A rover's camera mast is a plastic pipe, 48 mm outside with a 41 mm bore. It passes through the deck and ends at the floor, 208 mm lower. I need the piece that fixes its lower end to the floor.

With the mast's axis as datum, the floor is 1.5 mm sheet with two holes for M4 × 10 screws, 10 mm either side, put in from underneath. A 4 mm drain hole lies on the axis. Nobody can get a hand or a nut inside the pipe.

The deck steadies the mast, so a 50 N knock on the camera reaches the foot as about 90 N sideways. Rain can run down inside the pipe and must get out. Keep within the pipe's outside diameter, as the mast is lowered in through the deck. We build two a year.

A plug that is glued into the pipe and screwed from below needs no access from inside. For two a year I print it in PETG, standing on its sole, without support.

The sole is 48 mm across, flush with the pipe, and 4 mm thick, and the pipe stands on it. Above it a 40.7 mm plug runs 30 mm up the bore. Its 0.15 mm of room all round is for glue, and its length holds the pipe upright against the sideways push.

The lowest 14 mm are solid. They take two heat-set M4 inserts in holes 10 mm deep, with 4 mm of plastic left above. Screws straight into printed plastic would wear if the mast is taken out often.

Higher up, the plug is a tube with a 4 mm wall, which saves material. Water collects in it and leaves by a 4 mm hole through the solid part, in line with the floor's drain.

The model, in CadQuery:

```python
"""Mast foot."""

import cadquery as cq

INSERT_L, INSERT_HOLE = {3: 5, 4: 8}, {3: 4, 4: 5.6}  # heat-set inserts
DRAIN_D = 4
MAST_D = 48
MAST_WALL = 3.5
FOOT_T = 4
FOOT_SCREW = 10
SIDES = (-1, 1)


def insert_holes(thread, *places, spare=2):
    return (
        cq.Workplane("XY")
        .pushPoints(places)
        .circle(INSERT_HOLE[thread] / 2)
        .extrude(INSERT_L[thread] + spare)
    )


r = MAST_D / 2 - MAST_WALL - 0.15
part = (
    cq.Workplane("XZ")
    .polyline([(0, 0), (MAST_D / 2, 0), (MAST_D / 2, FOOT_T), (r, FOOT_T), (r, 33), (r - 1, 34), (r - 4, 34), (r - 4, 14), (0, 14)])
    .close()
    .revolve(360, (0, 0, 0), (0, 1, 0))
    .cut(insert_holes(4, *[(s * FOOT_SCREW, 0) for s in SIDES]))
    .faces("<Z")
    .workplane(origin=(0, 0, 0))
    .hole(DRAIN_D)
)

result = part
```
